Ring weights 72 mm across, up to 114 N in all, rest on a seat that passes their force into a vertical 12 mm h6 rod. The hardened rod's running surface must stay whole, and the seat's height on it must be adjustable. Under the seat, a round nut 28 mm across lifts the rod once a second; 25 mm from the rod's axis, the seat also holds a 5 mm dowel, 70 mm long, which slides in the bar below and stops the rod turning. Splashes reach it. Each machine has four, so 120 are needed a year.

A clamp grips the rod without marking it and can be set at any height. The seat is milled from flat 303 bar, 51 x 28 x 9 mm, with a reamed 12 mm bore and a 1.5 mm slit from the bore to one end.

An M4 screw crosses the slit 13 mm from the axis. With 2 kN in the screw and a friction of 0.15 on two sides, the grip is about 0.6 kN, five times the load, which leaves room for what the slit's arms absorb. The screw's 7 mm head fits within the 9 mm thickness, so it touches neither the weights nor the nut.

The width equals the nut's 28 mm. The long end reaches 31 mm from the axis to hold the dowel, which is pressed into a 4.97 mm hole.

The model, in CadQuery:

```python
"""Weight seat."""

import cadquery as cq

CLEAR = {3: 3.4, 4: 4.5, 5: 5.5, 6: 6.6, 8: 9}
LEAD_IN = 0.5
ROD_D = 12
SEAT_T = 9
SEAT_W = 28
SEAT_BACK = 20
SEAT_NOSE = 31
SEAT_R = 4
SEAT_SLIT, SEAT_SCREW_X = 1.5, -13
PIN_AT = 25
DOWEL_SEAT = 4.97

seat = (
    cq.Workplane("XY", origin=(-SEAT_BACK, 0, 0))
    .box(SEAT_NOSE + SEAT_BACK, SEAT_W, SEAT_T, centered=(False, True, False))
    .edges("|Z")
    .fillet(SEAT_R)
)

# H7 rod bore with a lead-in, and the dowel hole
seat = (
    seat.faces(">Z")
    .workplane(origin=(0, 0, 0))
    .cskHole(ROD_D, ROD_D + 2 * LEAD_IN, 90)
    .moveTo(PIN_AT, 0)
    .hole(DOWEL_SEAT)
)

# clamp screw, clear up to the slit
seat = seat.copyWorkplane(
    cq.Workplane("XZ", origin=(SEAT_SCREW_X, -SEAT_W / 2, SEAT_T / 2))
).cboreHole(4, CLEAR[4], SEAT_W / 2)

slit = cq.Workplane("XY", origin=(-SEAT_BACK, 0, 0)).box(
    SEAT_BACK, SEAT_SLIT, SEAT_T, centered=(False, True, False)
)

result = seat.cut(slit)
```
